Design the mount for the nose roller of a small cat toy car. The roller always points straight ahead.
- Roller: 11.6 mm across, 3.2 mm wide, centred, axle 5.8 mm above the floor. It turns on a steel pin 1.5 x 8 mm, knurled at its left end, which has to stay in.
- The mount fits up into a pocket in the car's underside whose ceiling is 14 mm above the floor. Two 1.7 mm thread-forming screws come down through that ceiling, straight above the axle line and 3.8 mm either side of centre, reaching 4.8 mm below it.
- The underside there is a curve of 22 mm radius about a line 13.3 mm behind the roller's axle and 23 mm up. Across the car it is arched to a radius of 27.8 mm, and from 5.3 mm behind the axle it is cut flat, 2.5 mm above the floor.
- Mount and pocket wall (1.2 mm, with 0.1 mm play) must end within 9 mm behind the axle.
- Loads: 38 N upward on the roller when someone leans on the front of the roof, and falls of 850 mm.
- Hard floors, cat hair. Yearly need: 200,000.

With 38 N on the roller, each side of the mount takes 19 N through the pin. The pin sits about 2 mm deep in each cheek, so the pressure is 19/(1.5 × 2) = 6 MPa. Acetal carries that easily and takes a pressed pin and formed threads without cracking. Falls on the nose are to be tested.

The block has a slot that runs right through to the top, with about 0.3 mm free on each side of the roller and walls near 1.1 mm. Where the car's belly curves up, two rounded cheeks carry on down round the axle. They stop about 1.2 mm above the floor, so they hold the pin yet don't scrape.

The pin's hole is 1.47 mm and blind on the right, 4 mm from the centre. The pin goes in from the left, meets that end, and its knurl bites in the left cheek. Two 1.35 mm holes, 5.55 mm deep, take the screws and end about 2 mm above the pin.

CAD program (CadQuery, mm):

```python
"""Fork. x is the car's left, -y its nose, and z = 0 the floor; the roller's axle is at y = -46.8. The capsule is the car's body."""

import math
import cadquery as cq

DRAFT = 0.6  # degrees, on the block and its slot
BODY_R = 22
BODY_Z = 23  # height of the capsule's middle
NOSE_Y = -33.5  # centre of its front end
SIDE_X = 20.5
SIDE_R = 13  # radius of the flat sides
BELLY_Z = 2.5  # flat underside
SCREW_L = 6
PILOT = 1.35
BOSS_D = 3.8
SEAT = 1.2
PILOT_DEPTH = SCREW_L - SEAT + 0.75
ROLLER_Y = -46.8
ROLLER_R = 5.8
CHEEK_R, CHEEK_H = 4.6, 3.9
SLOT_W, SLOT_REAR, SLOT_FRONT, FORK_WALL = 3.9, -40.5, -51.9, 1.1
FORK_TOP, FORK_SCREW_X = 14, 3.8
ROLLER_PIN_D, ROLLER_PIN_L = 1.5, 8
FORK_SCREWS = [(FORK_SCREW_X, ROLLER_Y), (-FORK_SCREW_X, ROLLER_Y)]


def rounded(width, length, radius):
    return cq.Sketch().rect(width, length).vertices().fillet(radius)


def capsule_nose():
    """The front end of the body, down to its flat underside."""
    belly = cq.Workplane(origin=(0, NOSE_Y, 0)).box(
        2 * SIDE_X + 2, 2 * BODY_R + 2, BELLY_Z, centered=(True, True, False)
    )
    return (
        cq.Workplane("XZ", origin=(0, NOSE_Y, BODY_Z))
        .moveTo(SIDE_X, SIDE_R)
        .threePointArc((0, BODY_R), (-SIDE_X, SIDE_R))
        .lineTo(-SIDE_X, 0)
        .lineTo(SIDE_X, 0)
        .close()
        .revolve(180, (0, 0), (1, 0))
        .cut(belly)
    )


def fork_block(top):
    """The fork's wall round the roller and its two screw bosses, solid, from the floor up."""
    wall = (
        cq.Workplane(origin=(0, (SLOT_REAR + SLOT_FRONT) / 2, 0))
        .placeSketch(rounded(SLOT_W + 2 * FORK_WALL, SLOT_REAR - SLOT_FRONT + 2 * FORK_WALL, 1.9))
        .extrude(top, taper=DRAFT)
    )
    bosses = (
        cq.Workplane(origin=(0, ROLLER_Y, 0))
        .slot2D(2 * FORK_SCREW_X + BOSS_D, BOSS_D)
        .extrude(top, taper=DRAFT)
    )
    return wall.union(bosses)


body = capsule_nose()

roller_slot = (
    cq.Workplane(origin=(0, (SLOT_REAR + SLOT_FRONT) / 2, 0))
    .placeSketch(rounded(SLOT_W + 0.1, SLOT_REAR - SLOT_FRONT + 0.1, 0.5))
    .extrude(FORK_TOP, taper=DRAFT)
)
roller_pin_hole = (
    cq.Workplane("YZ", origin=(-ROLLER_PIN_L / 2, ROLLER_Y, ROLLER_R))
    .circle((ROLLER_PIN_D - 0.03) / 2)
    .extrude(ROLLER_PIN_L / 2 + 8)
)
pilots = (
    cq.Workplane(origin=(0, 0, FORK_TOP))
    .pushPoints(FORK_SCREWS)
    .circle(PILOT / 2)
    .extrude(-PILOT_DEPTH)
)

# each cheek is a cap of a ball centred on the roller's axle
start = SLOT_W / 2 - 0.2
ball_r = (CHEEK_H**2 + CHEEK_R**2) / (2 * CHEEK_H)
ball_x = start + CHEEK_H - ball_r
half_angle = math.asin(CHEEK_R / ball_r) / 2
cheeks = (
    cq.Workplane("XZ", origin=(0, ROLLER_Y, ROLLER_R))
    .moveTo(start + CHEEK_H, 0)
    .threePointArc(
        (ball_x + ball_r * math.cos(half_angle), -ball_r * math.sin(half_angle)),
        (start, -CHEEK_R),
    )
    .lineTo(start, 0)
    .close()
    .revolve(360, (0, 0), (1, 0))
    .mirror("YZ", union=True)
    .cut(body)
)

result = (
    fork_block(FORK_TOP)
    .intersect(body)
    .union(cheeks)
    .cut(roller_slot)
    .cut(roller_pin_hole)
    .cut(pilots)
)
```
